We sell a laboratory freezer with a key lock in the door. The locked door must withstand a 100 N pull on its handle. The handle's levers also push against the cabinet, so the lock's cam holds (100 × 527 + 350 × 575) / 493 = 515 N; design for 550 N. This drags the lock towards the cabinet, 12 mm above its axis. The door's skin is only 0.6 mm steel, so design a reinforcement for it.

Take the lock's axis as datum. The lock body is 16 mm across with two flats, 14 mm apart, above and below the axis. Its 21 mm head lies on the skin, and a thin M16 nut tightens from inside. Around the lock is an open trough. The trough's plastic floor lies 14.5 to 17 mm below the axis and may be slotted; below it the door is filled with foam. The lid is 24.5 mm above the axis. 

Turning the key must not turn the lock body. Quantity: 2,000 a year.

At the lock there is no foam behind the skin. The load acts 26.5 mm above the trough's floor, which gives 550 × 26.5 = 14.6 N·m of bending. A 60 mm strip of skin alone would see 14,600 / (60 × 0.6² / 6) = 4,100 MPa and fold.

A flat plate of 60 × 125 × 3 mm behind the skin brings that down to 14,600 / (60 × 3² / 6) = 162 MPa. S355 bears about twice that, which leaves a reserve for a jerk at the handle.

The plate runs from 20 mm above the axis, just under the lid, to 105 mm below it. It passes through the floor, which props it, and 88 mm of it stands in the foam, which bonds to it and keeps it from tipping.

The hole is 16.3 mm wide with flats 14.3 mm apart, so the lock can't turn with its key. The nut clamps lock, skin and plate together. Laser cutting gives this outline in one step; zinc protects it.

The part in OpenSCAD (millimetres):

```openscad
// Lock plate. Takes the pull of the handle on the locked door from the skin into the trough's floor and the foam.
// The lock's axis runs along y at x = -212, z = 785; z points up and y towards the cabinet.

$fn = 96;

SKIN = 0.6;
DOOR_Y = -60;
LOCK_X = 212;
LOCK_Z = 785;
LOCK_D = 16;
LOCK_FLATS = 14;
LOCK_PLATE_W = 60;
LOCK_PLATE_T = 3;
LOCK_PLATE_Y = [DOOR_Y + SKIN, DOOR_Y + SKIN + LOCK_PLATE_T];

module block(x, y, r) {
    translate([x[0], y[0]])
        offset(r)
            translate([r, r])
                square([x[1] - x[0] - 2 * r, y[1] - y[0] - 2 * r]);
}

// The hole of a 16 mm cam lock.
module double_d() {
    intersection() {
        circle(d = LOCK_D + 0.3);
        square([2 * LOCK_D, LOCK_FLATS + 0.3], center = true);
    }
}

module plate() {
    translate([0, LOCK_PLATE_Y[1], 0])
        rotate([90, 0, 0])
            linear_extrude(LOCK_PLATE_T)
                difference() {
                    block([-LOCK_X - LOCK_PLATE_W / 2, -LOCK_X + LOCK_PLATE_W / 2],
                          [LOCK_Z - 105, LOCK_Z + 20], 3);
                    translate([-LOCK_X, LOCK_Z]) double_d();
                }
}

plate();
```
